The port rotor boom of a VTOL aircraft hangs under the wing, and the gap between them needs a fairing. You design its front length. Datum: the boom's axis, level with the wing root's leading edge; y runs aft.

- Boom: 45 mm tube.
- Rings on it, 50 mm in diameter: y 11 to 45, 128 to 144 and 192 to 232. The middle one has a block 20 mm wide, up to 33 mm above the axis.
- Wing: leading edge at y 43, 53 mm above the axis; its underside comes down to about 36 mm above the axis.
- A 14 mm leg strut leaves the axis at y 28, downward and 10.7° aft, inside a hollow leg that is bonded to your underside.
- The rear fairing butts on at y 290.

The boom is lifted onto the wing with the fairing already on it. The strut takes the landing; you get about 25 N of air load. Water must drain into the leg. Fifty a year.

This shape blends a round tube into a wing's underside and carries little load. I sinter it in PA12: every section differs, and no tool would pay at 50 a year.

It starts at y -55, nearly flush with the tube, and swells to 58 mm wide. The wall is 0.9 mm, which still clears the 50 mm rings. The first 22 mm are a solid cuff, bored 45.3 mm, for the bond to the boom. Behind it the fairing is hollow and open at the rear, so it slides on from the nose over rings and block.

The top is cut to the wing's own surface with 0.4 mm to spare. The boom can then be lifted into place, and the clamping load stays off the fairing.

Below are a 14.3 mm hole for the strut and a 6 mm drain at y 60, which opens into the leg.

CAD program (FreeCAD, mm):

```python
"""Port front pylon."""

import math
import FreeCAD as App
import Part
from FreeCAD import Vector

BOND = 0.15  # bond line
PRINT = 0.9
DRAFT = 2.7  # the shells lean in from their parting

WING_Z = 370  # the chord plane on the centre line
WEDGE = 85  # the last of each section is straight, so that all control surfaces have one section
WING_SPAN = (175, 1810)  # root, tip joint
WING_LEAD = (0, 152)  # leading edge at both
WING_TRAIL = (398, 448)  # trailing edge at both
WING_LOWER = (0.04, 0.15, 0.068, 4)  # nose height, crest place and crest height of the section's control polygon, in chords; slope of its straight tail
BOOM_X = 635
BOOM_Z = 317
BOOM_D = 45
PYLON = [  # y, half width, above the axis, below it, fullness above
    (-55, 24.2, 24.2, 24.2, 2), (-20, 25, 28, 25, 2), (10, 26.3, 41, 26.6, 2), (40, 27.5, 55, 28, 2.2), (85, 28.5, 65, 28.7, 2.8), (150, 29, 68, 29, 3),
    (280, 29, 68, 29, 3), (360, 29, 64, 29, 3), (410, 28, 56, 28, 2.5), (450, 26.2, 41, 26.2, 2.1), (480, 24.8, 28.5, 24.8, 2), (505, 24.2, 24.2, 24.2, 2)]
PYLON_SPLIT = 290  # in two lengths for the printer's room
PYLON_CUFF = 22  # the length at each end that is bonded to the tube
LEG_FOOT_Y = 88
STRUT_HOLE = 14.3
STRUT_Y = 28


def sin(angle):
    return math.sin(math.radians(angle))


def cos(angle):
    return math.cos(math.radians(angle))


def tan(angle):
    return math.tan(math.radians(angle))


def across(v):
    return Vector(-v.x, v.y, v.z)


def bends(xs, ys):
    """Second derivatives of the natural spline through the points."""
    ratio, rest = [0], [0]
    for k in range(1, len(xs) - 1):
        a, b = xs[k] - xs[k - 1], xs[k + 1] - xs[k]
        pivot = 2 * (a + b) - a * ratio[-1]
        ratio.append(b / pivot)
        rest.append((6 * ((ys[k + 1] - ys[k]) / b - (ys[k] - ys[k - 1]) / a) - a * rest[-1]) / pivot)
    out = [0]
    for r, q in zip(ratio[::-1], rest[::-1]):
        out.append(q - r * out[-1])
    return out[::-1]


def faired(rows, x):
    """The row at x, on a batten laid through the given rows."""
    xs, *columns = zip(*rows)
    k = min(max(sum(x >= v for v in xs) - 1, 0), len(xs) - 2)
    h = xs[k + 1] - xs[k]
    t = (x - xs[k]) / h
    row = []
    for ys in columns:
        bend = bends(xs, ys)
        row.append((1 - t) * ys[k] + t * ys[k + 1] - h * h * t * (1 - t) * ((2 - t) * bend[k] + (1 + t) * bend[k + 1]) / 6)
    return row


def steps(a, b, count):
    return [a + (b - a) * k / count for k in range(count + 1)]


def spline(points):
    curve = Part.BSplineCurve()
    curve.interpolate(Points=points, Parameters=[float(k) for k in range(len(points))])
    return curve.toShape()


def oval_point(y, half, high, full, angle):
    c, s = cos(angle), abs(sin(angle))
    r = (abs(c) ** full + s ** full) ** (-1 / full)
    return Vector(half * r * c, y, high * r * s)


def pylon_point(y, angle, side):
    half, above, below, full = faired(PYLON, y)
    return oval_point(y, half, above if side > 0 else -below, max(full, 2) if side > 0 else 2, angle)


def arch_points(surface, s, inset, side):
    """Half a section of a surface, from port over the top (or under the bottom) to starboard, the inset inside it."""
    points = []
    for angle in steps(0, 90, 8):
        half = side if angle else 1
        p = surface(s, angle, half)
        along = surface(s + 0.2, angle, half) - surface(s - 0.2, angle, half)
        around = surface(s, angle + 0.1, half) - surface(s, max(angle - 0.1, 0), half)
        normal = along.cross(around).normalize() * half
        level = Vector(normal.x, 0, normal.z if angle else 0)
        p = p - level * (inset / level.Length ** 2)
        points.append(Vector(p.x if angle < 90 else 0, s, p.z if angle else 0))
    return points + [across(p) for p in points[-2::-1]]


def ring(surface, s, inset):
    return Part.Wire([spline(arch_points(surface, s, inset, 1)), spline(arch_points(surface, s, inset, -1)[::-1])])


def profile(x, inset, cut):
    """Points of the wing's lower side at x: the curved nose, then the end of the straight tail, which stops the cut short of the trailing edge."""
    t = (x - WING_SPAN[0]) / (WING_SPAN[1] - WING_SPAN[0])
    lead = WING_LEAD[0] + t * (WING_LEAD[1] - WING_LEAD[0])
    trail = WING_TRAIL[0] + t * (WING_TRAIL[1] - WING_TRAIL[0])
    chord, (nose, crest_at, crest, slope) = trail - lead, WING_LOWER
    poles = [(0, 0), (nose * chord * tan(DRAFT), nose * chord), (crest_at * chord, crest * chord), (chord / 2, chord / 2 * tan(slope)), (chord - WEDGE, WEDGE * tan(slope))]
    poles = [complex(lead + u, v) for u, v in poles]
    points = []
    for t in steps(0, 1, 14):
        p = sum(math.comb(4, k) * t ** k * (1 - t) ** (4 - k) * poles[k] for k in range(5))
        d = sum(math.comb(3, k) * t ** k * (1 - t) ** (3 - k) * (poles[k + 1] - poles[k]) for k in range(4))
        points.append(p - 1j * d / abs(d) * inset if t else complex(lead + inset / cos(DRAFT), 0))
    fall = tan(slope)
    sharp = trail - inset * math.hypot(1, fall) / fall
    end = trail - cut
    points.append(complex(end, (sharp - end) * fall))
    return [Vector(x, p.real, -p.imag) for p in points]


def pylon_body(y0, y1, inset=0):
    return Part.makeLoft([ring(pylon_point, y, inset) for y in steps(y0, y1, round((y1 - y0) / 20))], True, False, False, 8)


def wing_room():
    """What the wing takes from a pylon, in the boom's frame."""
    sections = []
    for x in (BOOM_X - 40, BOOM_X + 40):
        points = profile(x, -0.4, 0.1)
        top = [Vector(x, p.y, 60) for p in (points[-1], points[0])]
        straight = Part.makePolygon([*points[-2:], *top, points[0]])
        sections.append(Part.Wire([spline(points[:-1])] + straight.Edges))
    return Part.makeLoft(sections, True, True).translated(Vector(-BOOM_X, 0, WING_Z - BOOM_Z))


y0, y1 = PYLON[0][0], PYLON_SPLIT
pylon = pylon_body(y0, y1)
pylon = pylon.cut(pylon_body(y0 + PYLON_CUFF, y1 + 4, PRINT))
pylon = pylon.cut(Part.makeCylinder(BOOM_D / 2 + BOND, y1 - y0 + 2, Vector(0, y0 - 1, 0), Vector(0, 1, 0)))
pylon = pylon.cut(Part.makeCylinder(STRUT_HOLE / 2, 40, Vector(0, STRUT_Y, 0), Vector(0, LEG_FOOT_Y - STRUT_Y, -BOOM_Z)))
pylon = pylon.cut(Part.makeCylinder(3, 20, Vector(0, 60, -40)))  # water runs out through the leg
pylon = pylon.cut(wing_room())

result = pylon
Part.show(result)
```
